Behind the bed of our folder the sheet needs carrying as far as the back stop. Fifteen equal arms do this, spaced 190 mm apart, so we need 1,500 a year.

Take y = 0 at the bend line, positive to the rear, and z = 0 at bed level. The bed's edge bar ends at y = 75. Behind it lies a bed plate with its top at z = -20, which ends at y = 210; the arms can stand on that. The stop's fence slides from y = 75 to 500. It hangs down between the arms and has a notch for each, 12 mm wide, with its upper edge at z = 3. The stop's handle passes below z = -40.

The heaviest sheet weighs 37 kg and must lie flat on the edge bar when it is clamped. Operators reach in from behind to set the stop.

Each arm is a plate on edge, 6 mm thick, laser-cut from S235. In the fence's 12 mm notch that leaves 3 mm on each side for arms that welding has pulled slightly askew.

The top edge lies 0.5 mm below bed level, so the arms don't lift the sheet off the edge bar. The arm begins at the bar and ends at y = 515, 15 mm past the fence's farthest setting, so the sheet is carried all the way to the stop.

The arm stands on the bed plate for 135 mm and then reaches out freely for 305 mm. It is 19.5 mm deep where it leaves the plate and tapers to 10 mm at the tip, as the bending does. With a fifteenth of the sheet's weight, 24 N, all at the tip, the root sees 24 x 305 / 380 = 19 MPa. The rear corners are rounded to 4 mm, because hands pass there.

The model, in build123d:

```python
"""Sheet support. Carries the sheet from the bed bar to the fold fence; z = 0 is the bed plate's top."""

from math import radians, sin, tan
from build123d import *

BED_BAR_W = 75
BED_BAR_T = 20
BED_REAR = 210
SUPPORT_T = 6
SUPPORT_REAR = 515
SUPPORT_DROP = 0.5
SUPPORT_TIP = 10


def outline(points):
    """A face through the points; a third number rounds that corner."""
    corners, turns = [Vector(*p[:2]) for p in points], []
    for k, (point, corner) in enumerate(zip(points, corners)):
        if len(point) == 2 or not point[2]:
            turns.append([corner])
            continue
        back, on = (corners[k - 1] - corner).normalized(), (corners[(k + 1) % len(corners)] - corner).normalized()
        half, r = radians(back.get_angle(on)) / 2, point[2]
        turns.append([corner + back * (r / tan(half)), corner + (back + on).normalized() * (r / sin(half) - r), corner + on * (r / tan(half))])
    edges = []
    for turn, following in zip(turns, turns[1:] + turns[:1]):
        if len(turn) == 3:
            edges.append(Edge.make_three_point_arc(*turn))
        if (following[0] - turn[-1]).length > 1e-6:
            edges.append(Edge.make_line(turn[-1], following[0]))
    return Face(Wire(edges))


def prism(sketch, axis, start, end, mode=Mode.ADD):
    """Extrudes the sketch along an axis. It is drawn in (y, z) for x, in (x, z) for y, in (x, y) for z."""
    plane = {"x": Plane.YZ.offset(start), "y": Plane.XZ.offset(-end), "z": Plane.XY.offset(start)}[axis]
    extrude(plane * sketch, amount=end - start, dir=plane.z_dir, mode=mode)


def slab(sketch, axis, thickness, mode=Mode.ADD):
    prism(sketch, axis, -thickness / 2, thickness / 2, mode)


top = BED_BAR_T - SUPPORT_DROP
with BuildPart() as p:
    slab(outline([(BED_BAR_W, 0), (BED_REAR, 0), (SUPPORT_REAR, top - SUPPORT_TIP, 4), (SUPPORT_REAR, top, 4), (BED_BAR_W, top, 8)]), "x", SUPPORT_T)

result = p.part
```
